A transformer's core is insulated from its steel clamps and must be earthed at exactly one point; a second would let current circulate. This part makes that connection at the top yoke.
- Datum: the clamp's flat top. An M10 tapped hole in it is 44 from the face of the yoke's outermost sheet.
- That sheet is only 100 high, and its upper edge lies 75 below the datum.
- The clamp presses on the yoke through a 3 thick insulating liner. A slot in the liner, 32 wide and 140 deep from the datum, is free for the connection, and a packer can fill what thickness is left.
- A 16 mm² bond to the cover shares the M10 bolt. The path to the core should have no smaller section.
- It carries current only in a fault.
- It lies in oil at up to 100 °C, hums at 100 Hz and can't be reached in service.
- 200 a year.

The contact can't be serviced, so I let the clamp itself hold it. A copper strip is bolted on top of the clamp and folded down between clamp and yoke, where the clamping force presses it on the core. Nothing is welded or drilled in the core.

It is ETP copper, 1 thick and 30 wide, cut from sheet and folded once. The copper conducts well and is soft enough to lie flat on the sheet. At 1 thick it leaves 2 of the 3 gap for a packer, and at 30 it has 1 on each side in the slot.

The tongue reaches 140 down, as deep as the slot. The first 75 passes above the outermost sheet, so 65 x 30 is left as contact.

The 11 hole for the bolt is the weakest section: (30 - 11) × 1 = 19 mm², still more than the bond's 16. The fold has an inside radius of 2, so that the copper does not crack.

CAD program (FreeCAD, mm):

```python
"""Core earth strap. The core's one earth: the clamp presses its tongue on the top yoke's outer sheet, and its eye is bolted to the clamp."""

import math

import FreeCAD as App
import Part
from FreeCAD import Vector

CLEAR = {4: 4.5, 5: 5.5, 6: 6.6, 8: 9, 10: 11, 12: 14, 16: 18, 20: 22}
PACKETS = ((240, 83), (220, 126), (200, 156), (175, 184), (140, 211), (100, 232))  # sheet width, stack depth
CORE_DEPTH = PACKETS[-1][1]
ROD_OUT = 160
STRAP_W = 30
STRAP_T = 1
STRAP_DROP = 140


def folded(start, turn, drop, t, r, y):
    """Section of a bent sheet: thickness t lies outside the bend, r is the inside radius."""
    cx, cz = turn - r, -r
    k = math.sqrt(0.5)

    def at(x, z):
        return Vector(x, y, z)

    def bend(radius):
        return Part.Arc(at(cx, cz + radius), at(cx + radius * k, cz + radius * k), at(cx + radius, cz)).toShape()

    inner = [
        Part.makeLine(at(start, 0), at(cx, 0)),
        bend(r),
        Part.makeLine(at(turn, cz), at(turn, -drop)),
    ]
    outer = [
        Part.makeLine(at(turn, -drop), at(turn + t, -drop)),
        Part.makeLine(at(turn + t, -drop), at(turn + t, cz)),
        bend(r + t),
        Part.makeLine(at(cx, t), at(start, t)),
        Part.makeLine(at(start, t), at(start, 0)),
    ]
    return Part.Face(Part.Wire(inner + outer))


turn = ROD_OUT - CORE_DEPTH / 2 - STRAP_T
section = folded(-STRAP_W / 2, turn, STRAP_DROP, STRAP_T, 2 * STRAP_T, -STRAP_W / 2)
strap = section.extrude(Vector(0, STRAP_W, 0))
strap = strap.cut(Part.makeCylinder(CLEAR[10] / 2, STRAP_T))

result = strap
Part.show(result)
```
